- Holds a drone's folded arm still on the road, and swings back along the fixed arm for flight.
- Datum: the fork's own upright pivot axis, at mid height of the arm.
- Pivot: an M4 bolt through a fixed knuckle 24 mm tall and 10 mm across.
- Held part: a level carbon tube, 40 mm outside, whose centre passes 63 mm from the pivot. It lies 5 degrees out of square to the fork.
- The fork must stop by itself 131 degrees from its flight position. The fixed band offers a block 8 mm thick and 36 mm tall, whose face is 7.5 mm from the pivot.
- The tube goes in and out by hand, without tools, and stays in against 20 N.
- Dust, spray, 0 to 40 °C.
- 8,000 a year.

A snap fit lets the tube in and out without a latch, but it needs a springy material and prongs that bend evenly. Glass-filled nylon is stiff enough for the pivot, and one moulding makes ears, stop and prongs together.

The mouth is 35.4 mm high for a 40 mm tube, so each prong spreads 2.3 mm. The prongs are plain arcs, 2.9 mm thick in the middle and down to 2.4 mm at the faces, that blend into the waisted body, without a notch to gather strain. I estimate 1.1% strain and a push of about 30 N, both to be tested; the material's margin is small. Flared lips lead the tube in. The seat widens toward both faces, so the tube can lie 5 degrees askew.

Two ears straddle the knuckle with 0.1 mm of play on each side. Beside the pivot a heel, 5 mm thick, meets the fixed block at 131 degrees and stops the fork in line for the tube. The body is 14 mm thick, cored from both faces to a 2 mm web, so it cools evenly.

The part in FreeCAD (millimetres):

```python
"""Stowage fork."""

import math
import FreeCAD as App
import Part
from FreeCAD import Vector

TUBE_D = 40
PIVOT_Y = -30
FOLD = 144
FORK_X, FORK_Y, BAND_T, FORK_T, FORK_H, FORK_KNUCKLE, FORK_HOLE = -78, -46, 8, 14, 22, 12, 4.3
FORK_SKEW, FORK_HEEL, BAND_STOP = 5, (5, 10.5), (7.5, 18)  # swung out, the fork's heel stops it on the band, a little past square to the folded tube
FORK_OUT = 270 - FOLD + FORK_SKEW
FORK_REACH = (-FORK_X * math.sin(math.radians(FOLD)) + (PIVOT_Y - FORK_Y) * math.cos(math.radians(FOLD)) - PIVOT_Y) / math.cos(math.radians(FORK_SKEW))
FORK_BARB, FORK_WAIST = 2.3, (-34, 13.6)
PRONG_T, PRONG_ROOT = 3, 46  # each prong is a plain arc from this angle round the seat; it spreads over the tube at 1.1% strain, and the pair hold the tube with about 30 N, or 2 N m about the arm's hinge, 67 mm along the tube


def tan(angle):
    return math.tan(math.radians(angle))


def oblong(x0, x1, y0, y1):
    return [(x0, y0), (x1, y0), (x1, y1), (x0, y1)]


def inset(outline, by):
    """The counterclockwise outline with each side moved inward."""
    points = [Vector(x, y, 0) for x, y in outline]
    inward = [Vector(0, 0, 1).cross(b - a).normalize() for a, b in zip(points, points[1:] + points[:1])]
    moved = [p + (m + n) * (by / (1 + m.dot(n))) for p, m, n in zip(points, inward[-1:] + inward[:-1], inward)]
    return [(p.x, p.y) for p in moved]


def on_side(u, v, w=0):
    """A point on the fork's side: u from the prongs to the pivot, v up, and w toward -y, where the heel stands."""
    return Vector(u, -w, v)


def stepped(outline, levels):
    """A loft of one outline through (height, inset) levels."""
    wires = []
    for w, by in levels:
        points = [on_side(u, v, w) for u, v in inset(outline, by)]
        wires.append(Part.makePolygon(points + points[:1]))
    return Part.makeLoft(wires, True, True)


def pocket(outline, mouth, floor, draft, r=1.0):
    """A drafted pocket with rounded corners and floor."""
    way = math.copysign(r, floor - mouth)
    core = stepped(outline, [(mouth, r), (floor - way, r + abs(floor - way - mouth) * tan(draft))])
    return Part.makeSolid(core.makeOffsetShape(r, 1e-4, True))


def spline(points, start, end):
    """A cubic through four points, spaced by chord length, with the given end derivatives."""
    p0, p1, p2, p3 = points
    a = (p1 - p0).Length
    b = a + (p2 - p1).Length
    c = b + (p3 - p2).Length

    def weights(near, far):
        first, last = (1 - near / far) ** 2, near * near / (far * c)
        return first, 1 - first - last, last

    q1, q4 = p0 + start * (a / 3), p3 - end * ((c - b) / 3)
    f1, m1, l1 = weights(a, b)
    f2, m2, l2 = weights(c - b, c - a)
    s1, s2 = p1 - q1 * f1, p2 - q4 * f2
    det = m1 * m2 - l1 * l2
    q2 = (s1 * m2 - s2 * l1) * (1 / det)
    q3 = (s2 * m1 - s1 * l2) * (1 / det)
    curve = Part.BSplineCurve()
    curve.buildFromPolesMultsKnots([p0, q1, q2, q3, q4, p3], [4, 1, 1, 4], [0, a, b, c], False, 3)
    return curve.toShape()


def tangent_arc(start, end, tangent):
    """An arc that leaves start along a unit tangent."""
    chord = end - start
    bisector = tangent + chord * (1 / chord.Length)
    middle = start + bisector * (chord.Length / bisector.dot(bisector))
    return Part.Arc(start, middle, end).toShape()


def on_prong(angle, over):
    """A point so far round the fork's seat, and so far over the tube."""
    r, a = TUBE_D / 2 + over, math.radians(angle)
    return on_side(r * math.cos(a) - FORK_REACH, r * math.sin(a))


def round_prong(angle):
    """The direction round the fork's seat at this angle."""
    a = math.radians(angle)
    return on_side(-math.sin(a), math.cos(a))


def fork_side(by):
    """The upper half of the fork's outline, drawn in by so much; the tube's seat is cut afterwards."""
    r, x, ear, (waist_x, waist) = TUBE_D / 2, -FORK_REACH, FORK_T / 2 + 0.3, FORK_WAIST
    barb, tip = on_side(x - math.sqrt(r * r - (r - FORK_BARB) ** 2), r - FORK_BARB + by), on_side(x - 17.5 + by, r + 4.2 - by)
    root, middle, top = (on_prong(angle, PRONG_T - by) for angle in (PRONG_ROOT, 70, 95))
    knuckle = [(x, 0), (-ear - by, 0), (-ear - by, FORK_KNUCKLE + 0.1), (0, FORK_KNUCKLE + 0.1), (0, FORK_H), (-8, FORK_H)]
    edges = Part.makePolygon([on_side(u, v) for u, v in knuckle]).Edges
    edges.append(spline(
        [on_side(-8, FORK_H), on_side(-16, 19.4 - by), on_side(waist_x, waist - by), root],
        on_side(-1, -0.2).normalize(),
        round_prong(PRONG_ROOT),
    ))
    edges.append(Part.Arc(root, middle, top).toShape())
    edges.append(tangent_arc(top, tip, round_prong(95)))
    edges += Part.makePolygon([tip, on_side(x - 18.5 + by, r + 1.4 + by), barb, on_side(x, 0)]).Edges  # the lip leads the tube in
    return Part.Wire(edges)


def fork_seat(y):
    """It widens from the middle by its draft, and along the fork by as much as lets the tube lie askew."""
    r = TUBE_D / 2 / math.cos(math.radians(FORK_SKEW))
    ellipse = Part.Ellipse(Vector(0, 0, 0), r + abs(y) * tan(FORK_SKEW + 1), r + abs(y) * tan(1)).toShape()
    ellipse.Placement = App.Placement(Vector(-FORK_REACH, y, 0), App.Rotation(Vector(1, 0, 0), 90))
    return Part.Wire([ellipse])


def make_stowage_fork():
    half, (thick, long) = FORK_T / 2, FORK_HEEL
    out = math.radians(FORK_OUT)
    heel = BAND_T / 2 * math.cos(out) + BAND_STOP[0] * math.sin(out)
    low = FORK_KNUCKLE + 0.1
    fork = Part.makeLoft([fork_side(abs(y) * tan(1)).translated(Vector(0, y, 0)) for y in (-half, 0, half)], True, True)
    fork = fork.multiFuse([
        Part.makeCylinder(FORK_T / 2, FORK_H - low, Vector(0, 0, low)),
        Part.makeBox(thick, long, FORK_H - low, Vector(heel - thick, -long, low)),
    ]).removeSplitter()
    fork = fork.cut(Part.makeLoft([fork_seat(y) for y in (-half - 1, 0, half + 1)], True, True))
    columns = {-12.2: (17.4, 18.6), -20: (14.6, 16.6), -28: (12, 13.6)}  # with the top of each upper cell, at its two ends
    cells = [oblong(u - 2.9, u + 2.9, 0.9, 6.4) for u in columns] + [[(u - 2.9, 8.2), (u + 2.9, 8.2), (u + 2.9, b), (u - 2.9, a)] for u, (a, b) in columns.items()]
    cells += [[(-39.2, 0.9), (-33.4, 0.9), (-33.4, 6.4), (-40.2, 6.4)], [(-41, 8.2), (-33.4, 8.2), (-33.4, 11), (-42.4, 11)]]  # these follow the seat
    fork = fork.cut([pocket(cell, way * half, way, 1) for cell in [*cells, oblong(-7.6, -4.8, 14.2, 20)] for way in (1, -1)])
    fork = fork.fuse(fork.mirror(Vector(0, 0, 0), Vector(0, 0, 1))).removeSplitter()
    return fork.cut(Part.makeCylinder(FORK_HOLE / 2, 2 * FORK_H, Vector(0, 0, -FORK_H)))


result = make_stowage_fork()
Part.show(result)
```
